At the tail of a racing quadcopter, one part must hold the battery plug, a USB socket and two antennas.

Datum: on the floor, midway between two posts; y aft, sizes in mm.
- The posts are 5 across, at x = ±20.5, between plates 25 apart.
- The plug is 31 wide, 26 long and 16 high and lies on the floor, its mouth at y = 7. Two side lugs, 36 across in all and 2.5 thick, are centred on y = −6. Its cables are already soldered on when this part is fitted from above.
- People push and pull the plug by hand, and it gets warm.
- The USB board is 18 wide, 14 long and 1 thick, with a socket 3.2 high on top. Its underside is at 18 and its face at y = 3.
- Each antenna has a stalk 3.5 across. It must point outwards, parallel to a rear arm and at least 15 behind it. The arms are 25 wide, pass through (±56.5, −44) and lie 40.5 degrees from the cross axis.
- 250 a year.

The plug's cables are already on, so nothing can be threaded over it. The part is therefore a bridge, open underneath, that slides down the posts and over the plug.

A slot in the bridge, 2.9 mm long fore and aft, closes round the 2.5 mm lugs. Pulling the battery lead off bears on 5.5 mm of material behind them, and pushing it on bears on 2 mm in front. Sleeves with 5.3 mm bores pass the force to the posts, and the plate above keeps the bridge down, so it needs no screws. The bridge and its sleeves are 24.6 mm high, in a gap of 25 mm between the plates. A powder print can come out 0.3 mm taller, which still leaves 0.1 mm free. Were they drawn at the full 25 mm, the plate would then clamp on nylon and not on the posts. A second slot, 18.4 x 4.6 mm, takes the USB board and its socket.

From each sleeve a rail, 4 mm wide and 8 mm high, runs 33 mm forward to a horn with a 3.7 mm bore at the arm's angle. This puts the antenna's axis 20 mm behind the arm's side. The stalks and the USB board fit loosely and are glued in.

Thin rails and angled horns would split along the layers of a filament print. Sintered nylon powder is nearly as strong across its layers as along them, though it stretches less there before it breaks, and PA12 bears the plug's warmth.

The model, in CadQuery:

```python
"""Tail holder. A bridge that slides down the tail standoffs over the battery plug's lugs, with a slot for the USB socket and a horn for each antenna.
The origin lies between the standoffs."""

import cadquery as cq
from math import cos, radians, sin

TUBE = 25
ARM_ANGLE = 40.5  # from the cross axis
TAIL_X = 20.5
BRACKET_D = 9
BRACKET_BORE = 5.3
TRAY_PLAY = 0.2
PLUG = (31, 26, 16)
PLUG_LUG = (36, 2.5)
PLUG_LUG_Y = -6
HOLDER_FROM, HOLDER_TO, HORN_RAIL, HORN_D, HORN_L = -9.5, 1, 4, 8, 10
USB = (18, 14, 1)
USB_SOCKET = (9, 7.4, 3.2)
USB_Z = 18
ANTENNA_X = 17
ANTENNA_Y = -35
STALK_D = 3.5
ON = (True, True, False)
HORNS = [
    cq.Plane(
        origin=(s * ANTENNA_X, ANTENNA_Y, HORN_D / 2),
        xDir=(0, 0, 1),
        normal=(s * cos(radians(ARM_ANGLE)), sin(radians(ARM_ANGLE)), 0),
    )
    for s in (1, -1)
]

play = 2 * TRAY_PLAY
height = TUBE - play  # even a tall print leaves the upper plate on the standoffs
holder = (
    cq.Workplane("XY")
    .center(0, (HOLDER_FROM + HOLDER_TO) / 2)
    .rect(2 * TAIL_X, HOLDER_TO - HOLDER_FROM)
    .extrude(height)
)
brackets = cq.Workplane("XY").rarray(2 * TAIL_X, 1, 2, 1).circle(BRACKET_D / 2).extrude(height)
rails = (
    cq.Workplane("XY")
    .center(0, (ANTENNA_Y + HORN_RAIL / 2) / 2)
    .rarray(2 * TAIL_X, 1, 2, 1)
    .rect(HORN_RAIL, -ANTENNA_Y - HORN_RAIL / 2)
    .extrude(HORN_D)
)
holder = holder.union(brackets).union(rails)

for horn in HORNS:
    holder = holder.union(cq.Workplane(horn).rect(HORN_D, HORN_D).extrude(HORN_L))
    holder = holder.cut(cq.Workplane(horn).circle((STALK_D + TRAY_PLAY) / 2).extrude(HORN_L))

plug = cq.Workplane("XY").box(PLUG[0] + play, PLUG[1], PLUG[2] + TRAY_PLAY, centered=ON)
lugs = (
    cq.Workplane("XY", origin=(0, PLUG_LUG_Y, 0))
    .box(PLUG_LUG[0] + play, PLUG_LUG[1] + play, PLUG[2] + TRAY_PLAY, centered=ON)
)
usb = (
    cq.Workplane("XY", origin=(0, 0, USB_Z))
    .box(USB[0] + play, PLUG[1], USB[2] + USB_SOCKET[2] + play, centered=ON)
)
bores = cq.Workplane("XY").rarray(2 * TAIL_X, 1, 2, 1).circle(BRACKET_BORE / 2).extrude(TUBE)

result = holder.cut(plug).cut(lugs).cut(usb).cut(bores)
```
